Inside a plasma chamber at 0.01 mbar and up to 100 °C, a 0.5 kg pin carrier rides on this shaft through a 25 mm stroke; 200 shafts are needed a year. The carrier's seat, the datum, has four M3 screws on a 22 mm circle and a ball that centres in a 9.7 mm cone, and must pass a 31 mm port; a bellows of 15 mm bore, slipped on from below, ends in a 316L ring whose 14 mm bore, 1 mm long, must join the shaft vacuum-tight 139.2 mm below the seat. A split clamp of 12 mm bore grips the shaft from 146.2 to 164.2 mm below, where it butts on a post, and has a recess there, 14.4 mm wide and 3.1 mm high, to hold it against the 35 N lift of the vacuum, while a fitter's hand may push sideways with 100 N, 4 mm below the seat.

The hand sets the sizes. At the clamp's mouth, 100 N x 142 mm on a 12 mm shank (170 mm³) gives 84 MPa; at the 6.35 mm of the neck under the head, the same moment would give some 570 MPa and bend it. The neck itself is only 20 mm long and sees 100 N x 24 mm, or 95 MPa.

Shaft and 28 mm head are turned from one bar of 316L, so the head stands square and no joint can trap gas. The metal also matches the bellows' ring for welding. The four M3 threads go right through the head for the same reason: a blind one would hold air.

The lower end is stepped so that the bellows and its ring slip on from below. A 13.8 mm collar, 3 mm high, fills the clamp's recess and still passes the ring's 14 mm bore. The ring fits a 13.98 mm land and stops against a 14.6 mm shoulder, which clears the bellows by 0.2 mm all round.

CAD program (build123d, mm):

```python
"""Lift shaft, head up; z = 0 is the head's underside, 8 mm below the seat.

FRAME_H, HEAD_TOP, POST_TOP and the names that end in _Z are heights above the lower end of the machine's frame.
"""

import math
from build123d import *

UP = (0, 0, 1)
FRAME_H = 324
SLIP, EDGE_BREAK, LEAD_IN, END_CHAMFER = 0.02, 0.3, 0.4, 0.5  # a slip fit's clearance, and the chamfers of edges, bores and shaft ends
HEADROOM = 7.5
STOP_Z = FRAME_H - HEADROOM
CAP_Z = STOP_Z + 0.5
SHAFT_D = 12  # the shank bears 100 N across the head, and runs down into the coupling
LAND_D = 14
LAND_L = 1
LAND_SHOULDER_D = 14.6
LAND_SHOULDER_L = 1.5
NECK_D, NECK_L = 6.35, 20  # under the head
NECK_CONE = (SHAFT_D - NECK_D) / 2
HEAD_D, HEAD_T, HEAD_TOP, HEAD_CIRCLE = 28, 8, 457.2, 22
HEAD_CONE_D, HEAD_CONE_ANGLE = 9.7, 120
HEAD_CONE_DEPTH = HEAD_CONE_D / 2 / math.tan(math.radians(HEAD_CONE_ANGLE / 2))
HEAD_Z = HEAD_TOP - HEAD_T
COUPLING_Z = 278
POST_TOP = COUPLING_Z + 15  # where the shaft butts on the post, 15 above the clamp's lower end
COLLAR_D = 13.8
COLLAR_T = 3
ABOVE, BELOW = (Align.CENTER, Align.CENTER, Align.MIN), (Align.CENTER, Align.CENTER, Align.MAX)


def seats(points, outward):
    """Places on a face, with z along its outward normal."""
    return [Plane(origin=point, z_dir=outward).location for point in points]


def level(pattern, z, outward=UP, x=0, y=0):
    """A pattern of (x, y) about a centre, on a level face."""
    return seats([(x + u, y + v, z) for u, v in pattern], outward)


def ring_of(circle, count, start):
    return [(circle / 2 * math.cos(a), circle / 2 * math.sin(a)) for a in (math.radians(start + k * 360 / count) for k in range(count))]


def bore(places, d, depth):
    """Through or flat-bottomed holes; a through thread is one at its major diameter."""
    with Locations(*places):
        Cylinder(d / 2, depth, align=BELOW, mode=Mode.SUBTRACT)


def lead_in(places, d, size=LEAD_IN):
    with Locations(*places):
        Cone(d / 2, d / 2 + size, size, align=BELOW, mode=Mode.SUBTRACT)


HEAD_HOLES = ring_of(HEAD_CIRCLE, 4, 45)

with BuildPart() as shaft:
    Cylinder(HEAD_D / 2, HEAD_T, align=ABOVE)
    chamfer(shaft.edges().filter_by(GeomType.CIRCLE), EDGE_BREAK)
    Cylinder(NECK_D / 2, NECK_L, align=BELOW)
    with Locations((0, 0, -NECK_L - NECK_CONE)):
        Cone(SHAFT_D / 2, NECK_D / 2, NECK_CONE, align=ABOVE)
        Cylinder(SHAFT_D / 2, HEAD_Z - POST_TOP - NECK_L - NECK_CONE, align=BELOW)
    with Locations((0, 0, CAP_Z + LAND_L - HEAD_Z)):
        Cylinder((LAND_D - SLIP) / 2, LAND_L, align=BELOW)
        Cylinder(LAND_SHOULDER_D / 2, LAND_SHOULDER_L, align=ABOVE)
        with Locations((0, 0, LAND_SHOULDER_L)):
            Cone(LAND_SHOULDER_D / 2, SHAFT_D / 2, (LAND_SHOULDER_D - SHAFT_D) / 2, align=ABOVE)
    with Locations((0, 0, POST_TOP - HEAD_Z)):
        Cylinder(COLLAR_D / 2, COLLAR_T, align=ABOVE)
    chamfer(shaft.edges().sort_by(Axis.Z)[0], END_CHAMFER)
    with Locations((0, 0, HEAD_T)):  # the pin carrier's ball sits in the cone, and its four screws level it
        Cone(0, HEAD_CONE_D / 2, HEAD_CONE_DEPTH, align=BELOW, mode=Mode.SUBTRACT)
    bore(level(HEAD_HOLES, HEAD_T), 3, HEAD_T)
    lead_in(level(HEAD_HOLES, HEAD_T), 3)

result = shaft.part
```
